Upper half of a 2 kg quadcopter's fuselage. It carries the four arms. Datum: x forward, y left, z up, millimetres.

- Arm roots at (94, ±56, 2) and (−95, ±60, 2), rising to rotors at (171, ±192, 73) and (−171, ±172, 73). Each has four ST2.2 screws on 11 x 22, pegs ±15 across and a 9 mm wire hole; at the rear, arm and pattern are rolled 6° about the arm, the rearward peg up. Inside, an aluminium plate, 18 x 29 x 1.5, takes the screws' heads. Full thrust, 12 N.
- Lower half meets it at z −14 along the rim, and at z 4 on the screw posts; screws at (88, ±45), (−88, ±49), (144, 0).
- Boards hang inside: 98 x 66 at (47, 0, −6), 92 x 44 at (22, 0, 5).
- Antenna, 24 across, 26 tall, at (−45, 0).
- Payload on top: M3 inserts at (47, ±20), USB-C socket 7 x 13 at (8, 0).
- A 70 wide battery enters at the tail, top at z −8.4; its 16 wide latch catches an edge at z −2.4.
- Cameras, 9 across: (150, ±23, −4), (−119, ±42, −4). Beacon, 10, at (75, 0).
- Light; rain. 4,000 a year.

The arms decide this shell. 12 N at about 156 mm out gives 1.9 N m at each front root (1.6 at the rear, 135 mm out); over rows 11 mm apart, that is 85 N a screw. A thin shell must carry it and stay light, so I use glass-filled nylon with a 1.6 mm wall.

Each arm gets a shoulder that grows out of the hull and ends in a flat facet, square to the arm. A 1.5 mm rib runs from shoulder to shoulder across the shell, front and rear.

The back slopes to its sides, nose and tail, and sheds rain. The antenna needs more height than the hull has, so a stub 38 mm across rises 27 mm above the back. Moulded posts carry the boards, and the joint screws enter bosses from below. The payload inserts sit in thickened pads.

It is injection moulded with the sprue on the stub. The holes in slanted faces, for arms and cameras, are drilled, which saves slides in the mould.

The model, in build123d:

```python
"""Top shell."""

import math
from build123d import *

ADD, CUT, KEEP = Mode.ADD, Mode.SUBTRACT, Mode.INTERSECT


def four(a, b, about=(0, 0)):
    """The corners of a rectangle, a and b to each side of its middle."""
    return [(about[0] + i * a, about[1] + j * b) for j in (-1, 1) for i in (-1, 1)]


def tan(degrees):
    return math.tan(math.radians(degrees))


PILOT = {2.2: 1.7, 2.9: 2.3, 4.2: 3.3}  # for thread-forming screws
CLEAR = {1.6: 1.8, 2: 2.2, 2.2: 2.5, 2.9: 3.2, 3: 3.4, 4: 4.5, 4.2: 4.6, 5: 5.5, 6: 6.6}
PORT_SOCKET = (7, 13)
BOARD = 1.6
SKIN = 1.6
RIM_Z = -14
BACK_Z = 17
KEEL_Z = -52
NOSE_Z = -21
HULL = [(0, 43, 0, 1), (95, 43, 0.17, 1), (158, 20, 1, 1), (158, 0, 1, 0), (-130, 0, -1, 0)]  # sides of the rim: a point and the outward normal
BACK_FACETS = [((0, 41.2, 4), (0, 0.7, 0.75)), ((104, 39.6, 4), (0.17, 0.7, 0.75)), ((112, 0, BACK_Z), (0.12, 0, 1)), ((-100, 0, BACK_Z), (-0.2, 0, 1))]
ROTORS = {"front": (170.8, 191.5), "rear": (-170.8, 171.5)}
ROOTS = {"front": (94, 56, 2), "rear": (-95, 60, 2)}
TOE = {"front": 0, "rear": 6}  # the rear arms are rolled about themselves, for yaw
POD_Z = 73
BELL_MID = 17
ROOT_SCREWS = four(5.5, 11)
ROOT_PEGS = [(0, -15), (0, 15)]
ROOT_LEAD = 9
STUB_X, STUB_D, STUB_HIGH, BEACON_X = -45, 38, 27, 75
NOSE_SCREWS, SHELL_JOINT = [(144, 0)], 4
PAYLOAD_SCREWS = [(47, -20), (47, 20)]
PAYLOAD_PORT = (8, 0)
PAYLOAD_BOSS = 2
HATCH, HATCH_X = (72, 51), 27
PACK = (130, 70, 42)
PACK_TOP = KEEL_Z + SKIN + PACK[2]
LATCH_WIDE = 16
LATCH_GAP = 3.2
LATCH_THICK = 2.5
LATCH_PLAY = 0.3
LATCH_TOP = PACK_TOP + LATCH_GAP + LATCH_THICK + LATCH_PLAY  # the edge that it catches behind
AIR_BOARDS = {"flight": ((-12, 0, KEEL_Z - 4), (96, 56)), "motor": ((47, 0, -6), (98, 66)), "satellite": ((22, 0, 5), (92, 44))}
EYE_D = 9


def level(z):
    return Plane.XY.offset(z)


def side(x):
    """Sketch plane with y and z as its axes; it looks toward +x."""
    return Plane.YZ.offset(x)


def outline(points, on=Plane.XY, r=0):
    """A polygon. A point's third number, or else r, rounds that corner."""
    with BuildSketch(on) as sketch:
        Polygon(*[p[:2] for p in points], align=None)
        for p in points:
            if radius := p[2] if len(p) > 2 else r:
                fillet(sketch.vertices().sort_by_distance((p[0], p[1], 0))[0], radius)
    return sketch.sketch


def plate(long, wide, r=0, on=Plane.XY, at=((0, 0),)):
    with BuildSketch(on) as sketch:
        with Locations(*at):
            if 2 * r >= min(long, wide):
                SlotOverall(max(long, wide), min(long, wide), rotation=90 * (wide > long))
            elif r:
                RectangleRounded(long, wide, r)
            else:
                Rectangle(long, wide)
    return sketch.sketch


def discs(d, at=((0, 0),), on=Plane.XY):
    with BuildSketch(on) as sketch:
        with Locations(*at):
            Circle(d / 2)
    return sketch.sketch


def drafted(sketch, amount, draft=1, mode=ADD):
    """Extrudes a sketch, narrowing as it goes."""
    extrude([face if amount > 0 else -face for face in sketch.faces()], abs(amount), taper=draft, mode=mode)


def turned(profile, on=Plane.XY, mode=ADD):
    """Revolves (radius, height) points about the plane's normal."""
    revolve(outline(profile, Plane(on.origin, on.x_dir, -on.y_dir)), Axis(on.origin, on.z_dir), mode=mode)


def holes(d, at, on, depth):
    extrude(discs(d, at, on), depth, mode=CUT)


def bosses(d, at, on, high, hole, deep=None, draft=1):
    """Screw bosses that stand on the plane, d across at the tip, each with its hole."""
    drafted(discs(d + 2 * abs(high) * tan(draft), at, on), high, draft)
    holes(hole, at, on.offset(high), -math.copysign(deep or abs(high), high))


def trim(planes, wall=0, mirrors=((1, 1), (1, -1))):
    """Cuts away what lies outside each plane and its mirror images, wall further in."""
    for point, normal in sorted({((i * p[0], j * p[1], p[2]), (i * n[0], j * n[1], n[2])) for p, n in planes for i, j in mirrors}):
        way = Vector(normal).normalized()
        split(bisect_by=Plane(Vector(point) - way * wall, z_dir=way), keep=Keep.BOTTOM)


def creases(part, least=10):
    """The edges where two faces meet at more than this angle."""
    normals = {}
    for face in part.faces():
        for edge in face.edges():
            normals.setdefault(edge, []).append(face.normal_at(edge @ 0.5))
    return [edge for edge, pair in normals.items() if len(pair) == 2 and pair[0].get_angle(pair[1]) > least]


def shifted(points, by):
    return [(p[0] + by[0], p[1] + by[1], *p[2:]) for p in points]


def board_holes(size, edge=4):
    return four(size[0] / 2 - edge, size[1] / 2 - edge)


def arm_frames(end, hand):
    """Root of an arm (x outward in plan, rolled about the arm), and its pod's middle in that frame."""
    root = Vector(ROOTS[end])
    pod = Vector(*ROTORS[end], POD_Z)
    out = Vector(pod.X - root.X, pod.Y - root.Y).normalized()
    pod -= out.cross(Vector(0, 0, 1)) * (BELL_MID * math.sin(math.radians(TOE[end])))
    run = pod - root
    reach = math.hypot(run.X, run.Y)
    heading = math.degrees(math.atan2(run.Y, run.X))
    rise = math.degrees(math.atan2(run.Z, reach))
    square = Pos(root.X, hand * root.Y, root.Z) * Rot(0, 0, hand * heading)
    return square, square * Rot(0, -rise, 0) * Rot(hand * TOE[end], 0, 0) * Rot(0, rise, 0), Vector(reach, 0, run.Z)


ARMS = [(end, hand) for end in ROTORS for hand in (1, -1)]
SHOULDER_SCREWS = [tuple((arm_frames(*arm)[0] * Pos(-13, 0, 0)).position)[:2] for arm in ARMS]


def along_arm(end):
    """Plane square to the arm at its root, in the arm's frame; its y axis runs across."""
    pod = arm_frames(end, 1)[2].normalized()
    return Plane((0, 0, 0), (pod.Z, 0, -pod.X), pod)


def block(low, high):
    with Locations(low):
        Box(*(b - a for a, b in zip(low, high)), align=Align.MIN)


def shoulder(end, wall, up):
    """The stub of fuselage that an arm is screwed to, above the rim or below it; in the root's square frame."""
    way, rim = along_arm(end).z_dir, RIM_Z - ROOTS[end][2]
    toe = -rim * way.Z / way.X
    with BuildPart() as stub:
        if up:
            block((-45, -30, rim - wall), (20, 30, BACK_Z - 1.5 - ROOTS[end][2] - wall))
            trim([((0, 0, 0), tuple(way)), ((0, 21, rim), (0.12, 1, 0.1))], wall)
        else:
            block((-45, -30, NOSE_Z - ROOTS[end][2] + wall), (20, 30, rim + wall))
            trim([((toe, 0, rim), (1, 0, -0.5)), ((0, 21, rim), (0.12, 1, -0.15))], wall)
        fillet([e for e in creases(stub.part) if e.center().X > -44 and abs(e.center().Z - rim) > wall + 0.1], 2.2 - wall * 0.9)
    return stub.part


def hull_sides(lean):
    return [((x, y, RIM_Z), (a, b, lean(a, b) * math.hypot(a, b))) for x, y, a, b in HULL]


def back_form(wall):
    with BuildPart() as form:
        block((-150, -60, RIM_Z - wall), (170, 60, BACK_Z - wall))
        trim(hull_sides(lambda a, b: 0.3 if a > 0.5 else 0.1) + BACK_FACETS, wall)
        fillet([e for e in creases(form.part, 5) if e.center().Z > RIM_Z + 0.1], 4 - wall)
        for end, hand in ARMS:
            add(shoulder(end, wall, True).moved(arm_frames(end, hand)[0]))
        turned([(0, 10), (STUB_D / 2 + 1 - wall, 10), (STUB_D / 2 - 3.5 - wall, BACK_Z + STUB_HIGH - wall, 4 - wall), (0, BACK_Z + STUB_HIGH - wall)], Plane((STUB_X, 0, 0)))
    return form.part


UPPER_EYES = [Plane(point, z_dir=way) for s in (1, -1) for point, way in (((150.5, s * 23.25, -4), (1, s, 0.3 * math.sqrt(2))), ((-119, s * 42, -4), (0, s, 0.1)))]


def back_ribs():
    """From shoulder to shoulder, and the posts that the motor board hangs on."""
    top, (at, size) = level(BACK_Z), AIR_BOARDS["motor"]
    with BuildPart() as ribs:
        for x, y in SHOULDER_SCREWS[::2]:
            drafted(plate(1.5, 2 * y, 0, top, [(x, 0)]), SHELL_JOINT + 0.5 - BACK_Z, 0.6)
        bosses(4.3, shifted(board_holes(size), at), top, at[2] + BOARD - BACK_Z, PILOT[2.2], 7, 0.6)
        add(back_form(SKIN / 2), mode=KEEP)
    return ribs.part


under, back, board, notch = level(BACK_Z - SKIN), level(BACK_Z), AIR_BOARDS["satellite"], LATCH_WIDE / 2 + 0.6
with BuildPart() as shell:
    add(back_form(0))
    add(back_form(SKIN), mode=CUT)
    add(back_ribs())
    bosses(4.3, SHOULDER_SCREWS, level(BACK_Z - 1.5 - SKIN), SHELL_JOINT - BACK_Z + 1.5 + SKIN, PILOT[2.2], 9, 0.6)
    bosses(4.3, NOSE_SCREWS, level(12.2), SHELL_JOINT - 12.2, PILOT[2.2], 6.8, 0.6)
    bosses(4.3, shifted(board_holes(board[1]), board[0]), under, board[0][2] + BOARD - BACK_Z + SKIN, PILOT[2.2], None, 0.6)
    extrude(outline([(-PACK[1] / 2 - 0.5, RIM_Z), (PACK[1] / 2 + 0.5, RIM_Z), (PACK[1] / 2 + 0.3, PACK_TOP + 0.4), (-PACK[1] / 2 - 0.3, PACK_TOP + 0.4)], side(-135)), 12, mode=CUT)
    extrude(outline([(-notch - 0.2, PACK_TOP), (notch + 0.2, PACK_TOP), (notch, LATCH_TOP), (-notch, LATCH_TOP)], side(-135)), 12, mode=CUT)
    holes(10, [(BEACON_X, 0)], under, SKIN)
    extrude(plate(*HATCH, 6, back, [(HATCH_X, 0)]) - plate(HATCH[0] - 1.2, HATCH[1] - 1.2, 5.4, back, [(HATCH_X, 0)]), -0.3, mode=CUT)  # seam round the payload's field
    extrude(plate(PORT_SOCKET[0] + 0.1, PORT_SOCKET[1] + 0.1, 4, under, [PAYLOAD_PORT]), SKIN, mode=CUT)
    drafted(discs(9, PAYLOAD_SCREWS, back), PAYLOAD_BOSS, 20)
    drafted(discs(7.6, PAYLOAD_SCREWS, under), -2.5, 2)
    holes(4, PAYLOAD_SCREWS, back.offset(PAYLOAD_BOSS), -4.8)
    for end, hand in ARMS:
        facet = Plane(arm_frames(end, hand)[1] * along_arm(end).location)
        holes(CLEAR[2.2], ROOT_SCREWS + ROOT_PEGS, facet, -SKIN - 0.1)
        holes(ROOT_LEAD, [(0, 0)], facet, -SKIN - 0.1)
    for plane in UPPER_EYES:
        extrude(discs(EYE_D, on=plane), 2.5, both=True, mode=CUT)

result = shell.part
```
